Three of these posts hold the upper deck of a micro quadcopter 15 mm above its base plate. Both decks are flat aluminium where the post meets them, with 2.2 mm holes.

An M2 x 6 screw enters each end on the post's axis, with a nylon patch on its thread that locks it against vibration. The lower one reaches 4.5 mm into the post and the upper one 3.1 mm. Each is tightened to 0.15 N·m, which clamps with about 375 N. The screws are taken out often for service, and the motors shake the frame constantly.

The nearest propeller guard is 3.6 mm from the post's axis, so stay well inside that radius. Weight counts. Yearly need: 3,000.

Frequent service calls for metal threads, and weight for aluminium, so this is 6061-T6 turned from drawn bar. The bar is already at the finished 3.5 mm diameter, so only the ends and the bore are worked. That leaves 3.6 − 1.75 = 1.9 mm to the guard.

The length is 15 mm. A 1.6 mm bore runs right through, which saves a little mass and serves as the tapping hole from both ends. Each M2 thread is 5.5 mm deep, 1 mm beyond the lower screw's tip, so neither screw runs out of thread before it clamps. The nylon patch wears each time a screw is taken out, so a screw that no longer drags as it turns in must be replaced with a new one. The wall outside the thread is 0.75 mm.

A small countersink starts the screw, and a 0.2 mm chamfer breaks the outer edge. The end face left between them has about 3.4 mm², so the clamp presses it with 375 / 3.4 = 110 MPa, well below the alloy's yield.

CAD program (FreeCAD, mm):

```python
"""Standoff."""

import FreeCAD as App
import Part
from FreeCAD import Vector

thread_d = 2
thread_pitch = 0.4
standoff_d = 3.5
standoff_l = 15
standoff_chamfer = 0.2
thread_depth = 5.5
thread_lead = 0.15

standoff_r = standoff_d / 2
thread_r = thread_d / 2
bore_r = (thread_d - thread_pitch) / 2

# Half section in the XZ plane: up the bore, then down the outside
points = [
    Vector(thread_r + thread_lead, 0, 0),
    Vector(thread_r, 0, thread_lead),
    Vector(thread_r, 0, thread_depth),
    Vector(bore_r, 0, thread_depth),
    Vector(bore_r, 0, standoff_l - thread_depth),
    Vector(thread_r, 0, standoff_l - thread_depth),
    Vector(thread_r, 0, standoff_l - thread_lead),
    Vector(thread_r + thread_lead, 0, standoff_l),
    Vector(standoff_r - standoff_chamfer, 0, standoff_l),
    Vector(standoff_r, 0, standoff_l - standoff_chamfer),
    Vector(standoff_r, 0, standoff_chamfer),
    Vector(standoff_r - standoff_chamfer, 0, 0),
]
profile = Part.Face(Part.makePolygon(points + [points[0]]))
standoff = profile.revolve(Vector(0, 0, 0), Vector(0, 0, 1), 360)

result = standoff
Part.show(result)
```
